An open tray rack on a transport cart has four corner uprights, 780 mm high, and I'd like you to design them. Datum is the middle of the foot.

The rack's other members are 30 mm square bars with 8 mm T-slots. The long bottom member butts against the upright's inner face, centred 15 mm up, and has an M8 thread 24 deep in its end. Three tray rails are held on the same face by M6 screws at 200, 390 and 580 mm. They are set with a gauge, so those heights must stay adjustable. On top lies a 4 mm corner plate with a 9 mm hole on the upright's axis, for an M8 x 20 screw. The plate also joins a top cross member, which butts against the upright's side face. A corner bracket under that member is held in the upright's side slot by an M6 screw and T-nut, 735 mm up. A like bracket 15 mm up ties the foot to a bottom cross member, and the front two uprights have one more at each rail.

Nothing may stick out of the end of the rack. Each upright carries about 130 N, which goes into the bottom member, as its foot stands on nothing. A person may push the top of the rack with 300 N, shared by six uprights. 96 a year.

Adjustable rails call for a slot along the whole height, so I use the same 30 x 30 slotted profile as the other members. It is a sawn length of 6063-T6, 780 mm, anodised.

At the foot, 15 mm up, a 9 mm hole crosses the profile to the bottom member's thread. A 14 mm counterbore goes 9 mm deep, to the slot's floor, so an M8 head sinks below the face. That leaves 21 mm under the head, and an M8 x 40 screw reaches 19 mm into the member.

At the top, the profile's core is tapped M8, 24 deep. The corner plate's screw uses 16 of that. The rails need no holes in the upright, because their T-nuts sit in the slot.

Strength is ample. A sixth of 300 N, 750 mm above the bottom member, gives 37 N m on about 1,950 mm³: 19 MPa. Pushed sideways, the upright could turn about its one foot screw, which resists that by friction alone, so I let the top corner take the 37 N m. Over the 45 mm between the corner plate and the upper bracket's screw that is about 830 N, which an M6 screw bears easily. The brackets' T-nuts sit in the side slot, so they need no holes either.

The part in CadQuery (millimetres):

```python
"""Corner post."""

import cadquery as cq

CLEAR = {3: 3.4, 4: 4.5, 5: 5.5, 6: 6.6, 8: 9, 10: 11}  # clearance holes
PROFILE, SLOT_W, SLOT_LIP, SLOT_ROOM, SLOT_D, CORE_D, VOID_D, VOID_PITCH = 30, 8.2, 2.2, 16.5, 9, 6.8, 4.2, 23.2  # 30 x 30, slot 8
HALF = PROFILE / 2
RACK_H = 780
TAP_DEPTH = 24  # in the profile's core


def symmetric(*corners):
    """A polygon from the corners of its right half."""
    points = [*corners, *[(-x, y) for x, y in corners[::-1]]]
    return cq.Workplane("XY").polyline(points).close()


def profile(length):
    """30 x 30 profile with four 8 mm T-slots."""
    lip, floor = HALF - SLOT_LIP, HALF - SLOT_D
    groove = symmetric(
        (SLOT_W / 2, HALF),
        (SLOT_W / 2, lip),
        (SLOT_ROOM / 2, lip),
        (SLOT_ROOM / 2, lip - 3),
        (SLOT_ROOM / 2 - (lip - 3 - floor), floor),
    ).extrude(length)
    core = cq.Workplane("XY").circle(CORE_D / 2).extrude(length)
    voids = cq.Workplane("XY").rarray(VOID_PITCH, VOID_PITCH, 2, 2).circle(VOID_D / 2).extrude(length)

    shape = cq.Workplane("XY").rect(PROFILE, PROFILE).extrude(length).edges("|Z").fillet(2)
    for angle in (0, 90, 180, 270):
        shape = shape.cut(groove.rotate((0, 0, 0), (0, 0, 1), angle))
    return shape.cut(core).cut(voids)


length = RACK_H
tapped = RACK_H
bores = [HALF]
screw = 8
head = 14

bar = profile(length)
bar = bar.cut(cq.Workplane("XY", origin=(0, 0, tapped - TAP_DEPTH)).circle(8 / 2).extrude(TAP_DEPTH))
bar = (
    bar.copyWorkplane(cq.Workplane("ZX", origin=(0, HALF, 0)))
    .pushPoints([(z, 0) for z in bores])
    .cboreHole(CLEAR[screw], head, SLOT_D)
)

result = bar
```
